An ultrasonic atomizer sits in a fog chamber and is lifted out for cleaning through an opening in the chamber's rear wall. Design the cover for that opening. Positions are from the opening's centre, x toward the blower's side.
- Opening: 140 × 72 mm. The wall is flat for 84 mm to each side and 60 mm upward.
- M5 threads in the wall at (±52, ±48), for thumb screws.
- Foam gasket, 6 mm free and 4 mm pressed.
- The atomizer's lead leaves at (20, 0) through a slit seal for a 22 mm hole; its plug must pass that hole.
- A polypropylene guide plate, 6 mm thick, is fixed inside at x = 61 by two tabs 14 mm wide, at y ±18.
- Fog inside at 3 mbar; liquid stays below the opening.
- Removed by hand, without tools. 200 a year.

The cover must stay flat between four screws, since a bowed one leaks fog. Pressure is no issue: 300 Pa on this area is under 6 N. The gasket's squeeze is what bends it, so I use 8 mm PP sheet, which also takes the liquid and welds to the guide plate.

It is laser cut to 164 × 118 mm with 12 mm corners. That overlaps the opening by 12 mm at the sides and 23 mm above and below, where the screws are, and stays on the flat of the wall.

The screw holes are 6.6 mm for M5, so that all four thumb screws start easily by hand. The 22 mm hole takes the lead's seal after the plug has gone through. Two slots of 14.3 × 6.3 mm hold the guide plate's tabs square while they are welded, and the plate then comes out with the lid.

CAD program (build123d, mm):

```python
"""Chamber lid. Comes off by hand; the atomizer's plug passes the hole for its lead."""

from build123d import *

COVER_T = 8
LID = (164, 118)
LID_SCREWS = (104, 96)
LID_LEAD_X = 20
LEAD_HOLE = 22
BAFFLE, BAFFLE_X, BAFFLE_TAB, BAFFLE_TABS = (60, 6, 130), 61, 14, 36
CLEAR = {3: 3.4, 4: 4.5, 5: 5.5, 6: 6.6}  # ISO 273 clearance holes
UP = (Align.CENTER, Align.CENTER, Align.MIN)


def grid(across, along, x=0.0, y=0.0):
    """The corners of a rectangle."""
    return [(x + i * across / 2, y + j * along / 2) for i in (-1, 1) for j in (-1, 1)]


def pair(pitch, x=0.0, y=0.0):
    return [(x - pitch / 2, y), (x + pitch / 2, y)]


LID_HOLES = grid(*LID_SCREWS)


def holes(places, d, reach=8.0):
    """Holes through the sheet or wall at each place."""
    with Locations(*places):
        Cylinder(d / 2, 2 * reach, mode=Mode.SUBTRACT)


def slab(length, width, height, radius, z=0.0, x=0.0, y=0.0):
    """A block with round upright corners."""
    with BuildPart() as part:
        with BuildSketch(Plane.XY.offset(z)):
            with Locations((x, y)):
                RectangleRounded(length, width, radius)
        extrude(amount=height)
    return part.part


with BuildPart() as part:
    add(slab(*LID, COVER_T, 12))
    holes(LID_HOLES, CLEAR[6], 12)
    holes([(LID_LEAD_X, 0)], LEAD_HOLE, 12)
    with Locations([(BAFFLE_X, y) for y, _ in pair(BAFFLE_TABS)]):
        Box(BAFFLE[1] + 0.3, BAFFLE_TAB + 0.3, COVER_T, align=UP, mode=Mode.SUBTRACT)

result = part.part
```
